Each jaw of a timber grab turns on a 45 mm pin. The pin must stay still in the frame while the jaw's bushes turn on it. Design the piece that stops it from turning; two per grab, 600 a year.

- It joins the pin under a head of 48 mm diameter.
- It lies on a flat pad, which gives an 82 mm seat round the pin.
- A fixed post of 24 mm diameter stands 51 mm from the pin's axis and rises 16 mm above the pad.
- Friction in the bushes can put 0.7 kNm on the pin, or 14 kN at the post.
- The pin floats up to 1.5 mm along its axis.
- Pin and piece go in together from the side, by hand, in the field.
- Wet and dirty outdoors, with logs passing close by.

A flat plate with two holes is enough: one for the pin, one that drops over the post. No screw is needed, because the pin can't move far enough along its axis to lift the plate off its post.

It is laser-cut from 6 mm S355 and welded under the pin's head. At the post it sees 14,000 / (24 × 6) = 97 MPa. The plate covers only 6 of the post's 16 mm, so the pin's 1.5 mm of float can't free it.

The outline is a teardrop, 37 mm in radius round the pin, which stays on the pad's seat, and 20 mm round the post. The post hole is 25 mm. That 1 mm of play lets the plate find a welded post without filing. The pin's hole is 45.2 mm, a close fit for the weld. It is zinc-plated together with the pin.

The part in build123d (millimetres):

```python
"""Keeper."""

import math
from build123d import *

POST_AT = (17, 48)
POST_D = 24
SLIP = 0.4  # half of it is what the pin's hole has over the pin's 45 mm
MAIN_D = 45
KEEPER_T, KEEPER_R, KEEPER_TAIL_R = 6, 37, 20


def polar(length, angle, start=(0, 0)):
    return start[0] + length * math.cos(math.radians(angle)), start[1] + length * math.sin(math.radians(angle))


def bearing(a, b):
    return math.degrees(math.atan2(b[1] - a[1], b[0] - a[0]))


def flank(a, b):
    """The straight edge from circle a to circle b of an outline: its outward angle and its two ends."""
    angle = bearing(a, b) - math.degrees(math.acos((a[2] - b[2]) / math.dist(a[:2], b[:2])))
    return angle, polar(a[2], angle, a), polar(b[2], angle, b)


def belt(*circles):
    """An outline of arcs and tangents, anticlockwise round circles (x, y, radius); a radius of 0 is a corner."""
    flanks = [flank(a, b) for a, b in zip(circles, circles[1:] + circles[:1])]
    with BuildSketch() as outline:
        with BuildLine():
            for circle, before, after in zip(circles, flanks[-1:] + flanks[:-1], flanks):
                if circle[2]:
                    way = math.copysign(1, circle[2])
                    turn = way * (way * (after[0] - before[0]) % 360)
                    ThreePointArc(before[2], polar(circle[2], before[0] + turn / 2, circle), after[1])
                Line(after[1], after[2])
        make_face()
    return outline.sketch


radius = KEEPER_R
tail = KEEPER_TAIL_R
apart = math.hypot(*POST_AT)
bore = MAIN_D + SLIP / 2
hole = POST_D + 1
thickness = KEEPER_T

with BuildPart() as plate:
    extrude(belt((0, 0, radius), (apart, 0, tail)), thickness, dir=(0, 0, 1))
    Hole(bore / 2)
    with Locations((apart, 0)):
        Hole(hole / 2)

result = plate.part
```
